Datum: centre of the lower face, z up.
- Closes a micro servo's gear room, carries the output's upper bearing and hangs the servo on its rails.
- Rails: 27 mm apart, 2 mm screws at x ±16.5. Room: 43 x 12.6 mm, 16 mm high.
- Ball bearing 5 x 8 x 2 at x = 5.85, underside z = 8.6, load 51 N; a 4.99 mm shaft passes up through it.
- Gear pin, 1.2 mm, at x = 0, top z = 10.65, load 25 N. The stack on it is 3.24 mm across above z = 4.1, ends at z = 8.45 and needs 0.15 end play.
- Largest gear: 9.6 mm across at x = 5.85, z = 4.5 to 6.9. Its dog, 1.9 wide, reaches 4.8 mm radius and z = 8.35; stop it at ±95° from +x, 42 N.
- Deck lip inside: 24.5 x 10.1 mm, 0.9 high.
- Four 1.2 x 10 screws at ±12.0, ±4.75, heads 2.3 mm, ends at z = -3.7.
- An 18 N arm force acts at z = 13.4. Dry to humid air.
- 50,000 a year.

Bearing, pin seat, stops and tabs in one piece call for moulding. PA6 fills the walls of about 0.4 mm left outside the screw holes.

The tabs are 1.4 mm thick. An 18 N force across the servo twists each with 18 x 13.4 / 2 = 121 N·mm, a shear stress of about 17 MPa.

The bearing pocket is 7.92 mm, a press fit. Above the bearing it narrows to 7.1 mm and is 0.1 mm deeper, so the roof touches only the outer ring. A 0.5 mm step on the boss leaves 0.6 mm of roof there; without it there would be 0.1 mm.

The pin seat is 1.22 mm across and lies 0.03 mm toward the bearing, because nylon grows about 0.04 mm over this distance in room air. A pip thickens the roof over it from 0.2 to 1.0 mm.

Two lugs stop the dog with flat faces. They see 47 MPa, which is high for damp nylon and needs a test.

The model, in FreeCAD:

```python
"""Cover. Heights here count from the servo's base: the cover's lower face, the brief's z = 0, lies at z = 17."""

import math
import FreeCAD as App
import Part
from FreeCAD import Vector

LENGTH, WIDTH = 26.4, 12.0
SEAM_Z, TOP_Z = 17.0, 23.7
COVER_DRAFT = 0.7
COVER_CORNER = 0.35
EDGE_R = 0.3
TAB_SPAN, TAB_T, TAB_ROOT_R = 38.6, 1.4, 0.3
MOUNT_PITCH, MOUNT_D = 33.0, 2.8  # for 2 mm mounting screws
OUTPUT_X = 5.85
BOSS_R, LOBE_R, BOSS_Z, BLEND_R = 5.75, 2.75, 27.8, 0.15
STEP_R, STEP_LOBE_R, STEP_Z = 5.0, 1.55, 28.3
PIP_R, PIP_Z = 1.25, 29.1
SCREW_X, SCREW_Y = 12.0, 4.75
RECESS_D, RECESS_DEPTH = 2.5, 0.4
ROOM_DRAFT = 0.8
COVER_WALL, BOSS_WALL, ROOF_T, INSIDE_R = 0.85, 0.8, 1.0, 0.3
COVER_POST_R = 1.55
SCREW_CLEAR_D = 1.35
FIT = 0.1
LEAD_IN = 0.3
CEILING_Z = 25.6
LUG_Z, LUG_R, LUG_L = 24.2, 4.05, 2.2
SHAFT_HOLE_D = 5.2
MODULE = 0.3
PINION_TEETH = {1: 7, 2: 8, 3: 9, 4: 8}
WHEEL_TEETH = {1: 29, 2: 31, 3: 30, 4: 31}
SHIFT = {1: 0.55, 2: 0.5, 3: 0.5, 4: 0.5}  # plus on the pinion, against undercut; minus on the wheel
CENTRES = {k: MODULE * (PINION_TEETH[k] + WHEEL_TEETH[k]) / 2 for k in SHIFT}
PIN_X = OUTPUT_X - CENTRES[4]
PIN_D = 1.2
SWELL_ALLOWANCE = 0.03  # nylon grows in room air, so the cover's pin seat is moulded this much nearer the output
UPPER_SEAT_X, UPPER_SEAT_D = PIN_X + SWELL_ALLOWANCE, PIN_D + 0.02
BEARING_D = 8.0
BEARING_W = 2.0
OUTER_RING_BORE = 7.1
POCKET_PRESS = 0.08
DOG_W = 1.9
STOP_ANGLE = 95


def on_arc(centre, start, end):
    """The middle of the shorter arc between two points about a centre."""
    half = (start + end) * 0.5 - centre
    return centre + half * ((start - centre).Length / half.Length)


def four_corners(corner, z):
    """A closed outline from the arcs of its first corner, mirrored to all four and joined by lines."""
    turns = []
    for sx, sy in ((1, 1), (-1, 1), (-1, -1), (1, -1)):
        turn = [Vector(sx * p.x, sy * p.y, z) for p in corner]
        turns.append(turn if sx == sy else turn[::-1])
    edges = []
    for turn, following in zip(turns, turns[1:] + turns[:1]):
        for i in range(0, len(turn) - 1, 2):
            edges.append(Part.Arc(turn[i], turn[i + 1], turn[i + 2]).toShape())
        edges.append(Part.LineSegment(turn[-1], following[0]).toShape())
    return Part.Wire(edges)


def rounded_rectangle(z, length, width, corner_r, lean=0):
    """A rectangle with round corners, moved in by lean."""
    x, y, r = length / 2 - lean, width / 2 - lean, corner_r - lean
    start, end = Vector(x, y - r, 0), Vector(x - r, y, 0)
    return four_corners([start, on_arc(Vector(x - r, y - r, 0), start, end), end], z)


def room_outline(z, inset, post_r, lean=0):
    """The case's plan, set in from its outside and scalloped round the four screw posts."""
    x, y = LENGTH / 2 - inset - lean, WIDTH / 2 - inset - lean
    r = 2 * INSIDE_R - lean
    reach = post_r + lean + r
    post = Vector(SCREW_X, SCREW_Y, 0)
    side = Vector(x - r, SCREW_Y - math.sqrt(reach ** 2 - (SCREW_X - x + r) ** 2), 0)
    end = Vector(SCREW_X - math.sqrt(reach ** 2 - (SCREW_Y - y + r) ** 2), y - r, 0)
    a = Vector(x, side.y, 0)
    b = side + (post - side) * (r / reach)
    c = end + (post - end) * (r / reach)
    d = Vector(end.x, y, 0)
    return four_corners([a, on_arc(side, a, b), b, on_arc(post, b, c), c, on_arc(end, c, d), d], z)


def keyhole_outline(z, big_r, small_r, blend, lean=0):
    """A circle on the output axis run into a smaller one on the middle pin."""
    big_r, small_r, blend = big_r - lean, small_r - lean, blend + lean
    big, small, apart = Vector(OUTPUT_X, 0, z), Vector(PIN_X, 0, z), CENTRES[4]
    along = (apart ** 2 + (small_r + blend) ** 2 - (big_r + blend) ** 2) / (2 * apart)
    centre = small + Vector(along, math.sqrt((small_r + blend) ** 2 - along ** 2), 0)
    on_big = big + (centre - big) * (big_r / (big_r + blend))
    on_small = small + (centre - small) * (small_r / (small_r + blend))
    upper = [on_big, on_arc(centre, on_big, on_small), on_small]
    lower = [Vector(p.x, -p.y, z) for p in upper]
    return Part.Wire([
        Part.Arc(upper[0], upper[1], upper[2]).toShape(),
        Part.Arc(upper[2], Vector(PIN_X - small_r, 0, z), lower[2]).toShape(),
        Part.Arc(lower[2], lower[1], lower[0]).toShape(),
        Part.Arc(lower[0], Vector(OUTPUT_X + big_r, 0, z), upper[0]).toShape(),
    ])


def drafted(outline, sizes, z, height, taper):
    """A solid that stands on an outline, its walls leaning in as they rise."""
    lean = height * math.tan(math.radians(taper))
    return Part.makeLoft([outline(z, *sizes), outline(z + height, *sizes, lean)], True, True)


def edges_at(shape, z):
    """The edges that lie at a height."""
    return [e for e in shape.Edges if abs(e.CenterOfMass.z - z) < 0.001]


def foot_edges(shape, z):
    """The edges where a smaller tier stands on the flat face at a height."""
    flat = [f for f in shape.Faces if isinstance(f.Surface, Part.Plane) and abs(f.CenterOfMass.z - z) < 0.001][0]
    return [e for w in flat.Wires if not w.isSame(flat.OuterWire) for e in w.Edges]


def room(inset, post_r, mouth_z, floor_z):
    """A drafted hollow of that plan, rounded into its floor."""
    hollow = drafted(room_outline, (inset, post_r), mouth_z, floor_z - mouth_z, ROOM_DRAFT)
    return hollow.makeFillet(INSIDE_R, edges_at(hollow, floor_z))


def lead_in(x, y, z, d, depth):
    """The cone that chamfers the mouth of an upright hole."""
    return Part.makeCone(d / 2 + depth, d / 2, depth, Vector(x, y, z))


def blended_boss():
    """The cover's boss and lobe, on a foot that lies in the roof and carries the blend out to the rounded edges."""
    foot = BLEND_R + 0.01
    base = Part.Face(keyhole_outline(TOP_Z, BOSS_R + foot, LOBE_R + foot, 0.6 - foot))
    base = base.extrude(Vector(0, 0, -2 * EDGE_R))
    boss = drafted(keyhole_outline, (BOSS_R, LOBE_R, 0.6), TOP_Z, BOSS_Z - TOP_Z, COVER_DRAFT)
    boss = boss.makeFillet(0.25, edges_at(boss, BOSS_Z))
    boss = base.fuse(boss).removeSplitter()
    return boss.makeFillet(BLEND_R, foot_edges(boss, TOP_Z))


cover = drafted(rounded_rectangle, (LENGTH, WIDTH, COVER_CORNER + 0.1), SEAM_Z, TOP_Z - SEAM_Z, COVER_DRAFT)
cover = cover.makeFillet(EDGE_R, edges_at(cover, TOP_Z))

# Mounting tabs
tabs = drafted(rounded_rectangle, (TAB_SPAN, WIDTH, COVER_CORNER), SEAM_Z, TAB_T, COVER_DRAFT)
tabs = tabs.makeFillet(BLEND_R, edges_at(tabs, SEAM_Z + TAB_T))
cover = cover.fuse(tabs).removeSplitter()
root_x, root_z = LENGTH / 2 - 0.05, SEAM_Z + TAB_T
root_y = WIDTH / 2 - COVER_CORNER - 0.15
corner = Vector(root_x, -root_y, root_z)
outer = Vector(root_x + TAB_ROOT_R, -root_y, root_z)
upper = Vector(root_x, -root_y, root_z + TAB_ROOT_R)
middle = on_arc(Vector(root_x + TAB_ROOT_R, -root_y, root_z + TAB_ROOT_R), outer, upper)
root = Part.Face(Part.Wire([
    Part.LineSegment(corner, outer).toShape(),
    Part.Arc(outer, middle, upper).toShape(),
    Part.LineSegment(upper, corner).toShape(),
])).extrude(Vector(0, 2 * root_y, 0))
cover = cover.multiFuse([root, root.mirror(Vector(0, 0, 0), Vector(1, 0, 0))]).removeSplitter()
for x in (-MOUNT_PITCH / 2, MOUNT_PITCH / 2):
    cover = cover.cut(Part.makeCylinder(MOUNT_D / 2, TAB_T, Vector(x, 0, SEAM_Z)))

# Boss with its lobe, the step over the bearing and the pip over the middle pin
boss = blended_boss()
step = drafted(keyhole_outline, (STEP_R, STEP_LOBE_R, 0.4), BOSS_Z, STEP_Z - BOSS_Z, 3)
step = step.makeFillet(0.2, edges_at(step, STEP_Z))
boss = boss.fuse(step).removeSplitter()
boss = boss.makeFillet(BLEND_R, foot_edges(boss, BOSS_Z))
pip_height = PIP_Z - STEP_Z
pip = Part.makeCone(PIP_R, PIP_R - pip_height * math.tan(math.radians(2)), pip_height, Vector(PIN_X, 0, STEP_Z))
pip = pip.makeFillet(0.2, edges_at(pip, PIP_Z))
boss = boss.fuse(pip).removeSplitter()
cover = cover.fuse(boss).removeSplitter()

# Screw recesses and holes
clear_r = SCREW_CLEAR_D / 2
for y in (-SCREW_Y, SCREW_Y):
    recess = Part.makeCylinder(RECESS_D / 2, RECESS_DEPTH, Vector(SCREW_X, y, TOP_Z - RECESS_DEPTH))
    hole = Part.makeCone(clear_r + (TOP_Z - SEAM_Z) * math.tan(math.radians(0.55)), clear_r, TOP_Z - SEAM_Z, Vector(SCREW_X, y, SEAM_Z))
    for tool in (recess, hole):
        cover = cover.cut(tool)
        cover = cover.cut(tool.mirror(Vector(0, 0, 0), Vector(1, 0, 0)))

# Gear room
room_top = TOP_Z - ROOF_T
cover = cover.cut(room(COVER_WALL, COVER_POST_R, SEAM_Z, room_top))
dome_foot = room_top - INSIDE_R
cover = cover.cut(drafted(keyhole_outline, (BOSS_R - BOSS_WALL, LOBE_R - BOSS_WALL, 0.6), dome_foot, CEILING_Z - dome_foot, COVER_DRAFT))

# Bearing pocket, relieved over the inner ring
ceiling = Vector(OUTPUT_X, 0, CEILING_Z)
cover = cover.cut(Part.makeCylinder((BEARING_D - POCKET_PRESS) / 2, BEARING_W, ceiling))
cover = cover.cut(Part.makeCylinder(OUTER_RING_BORE / 2, BEARING_W + 0.1, ceiling))
cover = cover.cut(Part.makeCylinder(SHAFT_HOLE_D / 2, STEP_Z - CEILING_Z, ceiling))
cover = cover.cut(lead_in(OUTPUT_X, 0, CEILING_Z, BEARING_D - POCKET_PRESS, LEAD_IN))

# Stop lugs: each face lies flat against the output gear's dog, just past the end of travel
lug_root = CEILING_Z + LEAD_IN + FIT
lug_height = lug_root - LUG_Z
lean = lug_height * math.tan(math.radians(0.5))
near, far = DOG_W / 2, DOG_W / 2 + LUG_L
lug = Part.Face(Part.makePolygon([
    Vector(0, near, lug_root),
    Vector(0, far, lug_root),
    Vector(0, far - lean, LUG_Z),
    Vector(0, near + lean, LUG_Z),
    Vector(0, near, lug_root),
])).extrude(Vector(BOSS_R, 0, 0))
lug_outer_r = BOSS_R - BOSS_WALL / 2
lug = lug.common(Part.makeCone(lug_outer_r - lean, lug_outer_r, lug_height, Vector(0, 0, LUG_Z)))
lug = lug.cut(Part.makeCone(LUG_R + lean, LUG_R, lug_height, Vector(0, 0, LUG_Z)))
other_lug = lug.mirror(Vector(0, 0, 0), Vector(0, 1, 0))
for stop, angle in ((lug, STOP_ANGLE), (other_lug, -STOP_ANGLE)):
    stop.Placement = App.Placement(Vector(OUTPUT_X, 0, 0), App.Rotation(Vector(0, 0, 1), angle))
    cover = cover.fuse(stop)

# Upper seat of the middle pin
cover = cover.cut(Part.makeCylinder(UPPER_SEAT_D / 2, STEP_Z - 0.2 - CEILING_Z, Vector(UPPER_SEAT_X, 0, CEILING_Z)))
cover = cover.cut(lead_in(UPPER_SEAT_X, 0, CEILING_Z, UPPER_SEAT_D, LEAD_IN))

result = cover.removeSplitter()
Part.show(result)
```
